A small mower's wheel turns on this fixed axle, which must be shifted by hand to tension a belt and then stay put. Measured outward in mm from the outer face of its 4.76 mm aluminium mounting plate, the wheel's two bearings, of 15 bore, and the looser spacer between them fill 8.24 to 55.24, and an M10 × 16 button head screw, 17.5 across, closes the outer end. The plate has a level slot 16.2 × 9.2 in which the axle needs 2 of travel each way, with 14 of free depth behind the plate; a bad landing puts 200 N on the wheel at 46.7, in wet grass, and 10,000 axles are needed a year.

Wet grass and a bearing seat call for stainless; 303 turns freely from 17 mm hexagon bar. The hexagon is left as a collar, so its face bears on the plate above and below the slot, and a spanner can hold it.

Inside the slot, a 12 mm neck has two flats 9 mm apart, which stop it from turning and leave the 2 mm of travel each way. The neck is 3.2 mm long, shorter than the plate, so a nut on the M8 stud behind clamps the plate and not the neck.

The inner bearing stops on a shoulder at 8.24 mm. There the bad landing gives 200 N × 38.5 mm / 330 mm³ = 23 MPa. The seat is 14.98 mm in diameter and ends 0.3 mm short of the bearing stack, so the end screw clamps the inner rings. Its M10 thread is 19 mm deep.

CAD program (build123d, mm):

```python
"""Rear axle."""

import math
from build123d import *

WHEEL_Y = 168.5  # outer face of the wheels
SIDE_Y = 102.5
BEARING_WIDTH = 7
OUTER_BEARING, INNER_BEARING = 6, 46  # depths of their outer faces
AXLE_FLATS, AXLE_COLLAR, AXLE_SHOULDER_D, AXLE_SEAT_D, AXLE_TAIL, AXLE_NOSE = 17, 6.5, 16.6, 14.98, 17, 13
AXLE_NECK_D = 12
AXLE_NECK_FLATS = 9
AXLE_NECK = 3.2
AXLE_STUD = 8
REAR_THREAD = 10
REAR_THREAD_DEPTH = 19
REAR_DRILL = 8.5
REAR_DRILL_DEPTH = 23
PLATE_SHEET = 4.76
PLATE_Y = SIDE_Y + PLATE_SHEET
AXLE_SHOULDER = WHEEL_Y - PLATE_Y - INNER_BEARING - BEARING_WIDTH
AXLE_END = WHEEL_Y - PLATE_Y - OUTER_BEARING - 0.3
DOWN = (Align.CENTER, Align.CENTER, Align.MAX)


def outline(points, plane=Plane.XZ):
    """A closed sketch through points (u, v), or (u, v, radius) for a rounded corner."""
    with BuildSketch() as sketch:
        Polygon(*[p[:2] for p in points], align=None)
        for u, v, radius in (p for p in points if len(p) == 3):
            fillet(sketch.vertices().sort_by_distance((u, v, 0))[0], radius)
    return plane * sketch.sketch


AXLE_HEX_R = AXLE_FLATS / math.sqrt(3)
AXLE_INNER = [(0, -AXLE_TAIL), (AXLE_STUD / 2 - 1, -AXLE_TAIL), (AXLE_STUD / 2, 1 - AXLE_TAIL), (AXLE_STUD / 2, -AXLE_NECK), (AXLE_NECK_D / 2 - 0.4, -AXLE_NECK), (AXLE_NECK_D / 2, 0.4 - AXLE_NECK),
              (AXLE_NECK_D / 2, 0), (AXLE_HEX_R - 1, 0), (AXLE_HEX_R + 0.2, 1.2)]
AXLE_OUTER = [(AXLE_HEX_R + 0.2, AXLE_COLLAR - 1.7), (AXLE_SHOULDER_D / 2, AXLE_COLLAR), (AXLE_SHOULDER_D / 2, AXLE_SHOULDER), (AXLE_SEAT_D / 2, AXLE_SHOULDER), (AXLE_SEAT_D / 2, AXLE_END - 0.6), (AXLE_SEAT_D / 2 - 0.6, AXLE_END)]


def drilled(thread, drill, depth, full):
    """The half section of a tapped blind hole whose mouth is at z = 0, from its mouth to the drill's point."""
    core = drill / 2
    return [(thread / 2, 0), (thread / 2, -depth), (core, -depth), (core, -full), (0, -full - core * math.tan(math.radians(31)))]


end = [(r, AXLE_END + z) for r, z in drilled(REAR_THREAD, REAR_DRILL, REAR_THREAD_DEPTH, REAR_DRILL_DEPTH)]

with BuildPart() as part:
    with BuildSketch(Plane.XY.offset(-AXLE_TAIL)):
        RegularPolygon(AXLE_HEX_R, 6)
    extrude(amount=AXLE_TAIL + AXLE_END + AXLE_NOSE)
    revolve(outline(AXLE_INNER + AXLE_OUTER + end), Axis.Z, mode=Mode.INTERSECT)
    with Locations(*[(0, s * (AXLE_NECK_FLATS + AXLE_FLATS) / 2, 0) for s in (-1, 1)]):  # the flats that keep it from turning in its slot
        Box(AXLE_FLATS, AXLE_FLATS, AXLE_NECK, align=DOWN, mode=Mode.SUBTRACT)

result = part.part
```
